A thigh bracket must be joined to the tail of the servo that lifts the leg, and this small part does it. Measure from the plane where it meets that bracket, toward the servo.

- The servo is 32 mm over its two flanges. Its tail ends 3.5 mm from the plane. Each flange has two M2 holes with nuts behind, 6 mm from the plane and 8 mm to each side of the centreline. A panel 20 mm wide stands 2 mm proud of each flange from 9.5 mm on.
- The bracket's flat has M2 holes on a 16 mm square and a 10 mm window. A cable with a plug of 9.4 × 3.8 mm passes there.
- The joint can put 1.65 N m through the part when it stalls.

The buyer slides it on by hand. 3,000 a year, indoors.

The part is a shallow U: a web against the bracket, and an ear over each servo flange. At 3,000 a year I cut the blank by laser from 1.5 mm aluminium and bend both ears on a press brake.

A U bent to exactly 32 mm would jam on some servos. The inside is 32.3 mm, so it slides on, and the screws draw the ears in.

The ears end 9 mm from the back, 0.5 mm short of the raised panel. That still leaves 1.9 mm of metal outside each 2.2 mm hole. A notch is cut in the middle of each ear's edge. The web's inner face clears the servo's tail by 2 mm.

The web has four 2.2 mm holes on the 16 mm square, for screws and nuts. At stall the two on the pulled side share at most 1.65 / 0.016 = 103 N. Its 10 mm window matches the bracket's and lets the plug through.

CAD program (FreeCAD, mm):

```python
"""Femur base."""

import math

import FreeCAD as App
import Part
from FreeCAD import Vector

M2_CLEAR = 2.2
SERVO_GAP = 32
TAIL_HOLES = [(36, 8), (36, -8)]
BRACKET_T, BEND_R = 1.5, 1.5
BEND_OUT = BEND_R + BRACKET_T
WEB_GRID, WEB_WINDOW, WEB_WINDOW_R = 8, 10, 2  # a bus plug passes the window
WEB_SCREWS = [(a * WEB_GRID, b * WEB_GRID) for a in (1, -1) for b in (1, -1)]
FORK_BACK = 42  # lift axis to the face where fork and base meet
BASE_W, BASE_EAR, BASE_NOTCH, BASE_NOTCH_W, BASE_EAR_CUT, BASE_EAR_R = 24, 9, 6, (6, 10), 1.5, 0.8
BASE_PLAY = 0.3  # the femur base's ears slide over the lift servo's tail, and their screws draw them in
BASE_GAP = SERVO_GAP + BASE_PLAY


def bend_pair(span, thickness=BRACKET_T, radius=BEND_R):
    """Section of two bends that rise from a web, span apart outside."""
    outside = radius + thickness
    faces = []
    for side in (1, -1):
        def point(r, angle):
            a = math.radians(angle)
            return Vector(outside - r * math.cos(a), 0, side * (span / 2 - outside + r * math.sin(a)))

        outer = Part.Arc(point(outside, 0), point(outside, 45), point(outside, 90)).toShape()
        top = Part.LineSegment(point(outside, 90), point(radius, 90)).toShape()
        inner = Part.Arc(point(radius, 90), point(radius, 45), point(radius, 0)).toShape()
        foot = Part.LineSegment(point(radius, 0), point(outside, 0)).toShape()
        faces.append(Part.Face(Part.Wire([outer, top, inner, foot])))
    return faces


BASE_HOLES = [(FORK_BACK - x, y) for x, y in TAIL_HOLES]


def base_cheek():
    half = [(BEND_OUT, BASE_W / 2), (BASE_EAR - BASE_EAR_CUT, BASE_W / 2), (BASE_EAR, BASE_W / 2 - BASE_EAR_CUT), (BASE_EAR, BASE_NOTCH_W[1] / 2), (BASE_NOTCH, BASE_NOTCH_W[0] / 2)]
    points = [Vector(x, -y, 0) for x, y in half] + [Vector(x, y, 0) for x, y in reversed(half)]
    cheek = Part.Face(Part.makePolygon(points + points[:1])).extrude(Vector(0, 0, BRACKET_T))
    corners = [e for e in cheek.Edges if e.BoundBox.ZLength > BRACKET_T / 2 and e.CenterOfMass.x > BEND_OUT + 1]
    cheek = cheek.makeFillet(BASE_EAR_R, corners)
    return cheek.cut([Part.makeCylinder(M2_CLEAR / 2, BRACKET_T, Vector(x, y, 0)) for x, y in BASE_HOLES])


def base_web():
    height = BASE_GAP - 2 * BEND_R
    web = Part.makeBox(BRACKET_T, BASE_W, height, Vector(0, -BASE_W / 2, -height / 2))
    window = Part.makeBox(BRACKET_T, WEB_WINDOW, WEB_WINDOW, Vector(0, -WEB_WINDOW / 2, -WEB_WINDOW / 2))
    window = window.makeFillet(WEB_WINDOW_R, [e for e in window.Edges if e.BoundBox.XLength > BRACKET_T / 2])
    # bolted to the fork with nuts
    screws = [Part.makeCylinder(M2_CLEAR / 2, BRACKET_T, Vector(0, y, z), Vector(1, 0, 0)) for y, z in WEB_SCREWS]
    return web.cut([window] + screws)


bends = []
for section in bend_pair(BASE_GAP + 2 * BRACKET_T):
    bends.append(section.translated(Vector(0, -BASE_W / 2, 0)).extrude(Vector(0, BASE_W, 0)))

cheeks = [base_cheek().translated(Vector(0, 0, z)) for z in (BASE_GAP / 2, -BASE_GAP / 2 - BRACKET_T)]

base = base_web().multiFuse(bends + cheeks).removeSplitter()

result = base
Part.show(result)
```
